In a submerged boat motor the rotor sits well ahead of the shaft's thrust bearing. Something must hold that distance and pass the clamping force from one to the other.

- Shaft: 24.98 mm diameter, turning at 2,300 rpm.
- Rotor's rear face: 76 mm ahead of the bearing's front face.
- Bearing: 6205. Only its inner ring, up to about 33 mm across, may be touched.
- A fixed retainer with a 46 mm bore surrounds the rear end.
- An M8 screw in the shaft's end clamps the stack with up to 12 kN.
- The motor's room is sealed, but condensation is possible.
- It must slide on by hand.
- Quantity: 40 a year.

A plain tube does the whole job, so the choices are its wall and how true its ends are. The bore is 25.1 mm, 0.12 mm over the shaft, and slides on by hand. The outside is 32 mm: it bears on the bearing's inner ring without touching the seal, and clears the fixed retainer by 7 mm all round.

That leaves 309 mm² of section, so 12 kN of clamping gives 39 MPa, low for stainless 316, which also stands condensation. The part is turned and bored from bar, then faced to its 76 mm length in a second chucking. The ends need to be square, because a tilted face would bend the shaft when the screw is tightened.

CAD program (build123d, mm):

```python
"""Rotor spacer."""

from build123d import *

POD_SPIGOT = 36
THRUST_Z = 40


def spots(points, z=0):
    return [Pos(x, y, z) for x, y in points]


HANGING = (Align.CENTER, Align.CENTER, Align.MAX)


def drill(places, diameter, depth=30, above=0):
    """Holes that go down each place's z."""
    with Locations(*[place * Pos(Z=above) for place in places]):
        Cylinder(diameter / 2, depth + above, align=HANGING, mode=Mode.SUBTRACT)


def plate(sketch, thickness, *holes):
    """A flat piece; holes are (diameter, centres)."""
    with BuildPart() as part:
        extrude(sketch, thickness)
        for diameter, centres in holes:
            drill(spots(centres, thickness), diameter, thickness)
    return part.part


def disc(diameter):
    return Face(Wire.make_circle(diameter / 2))


def sleeve(bore, outside, length):
    return plate(disc(outside), length, (bore, [(0, 0)]))


SPACER = (25.1, 32, THRUST_Z + POD_SPIGOT)

result = sleeve(*SPACER)
```
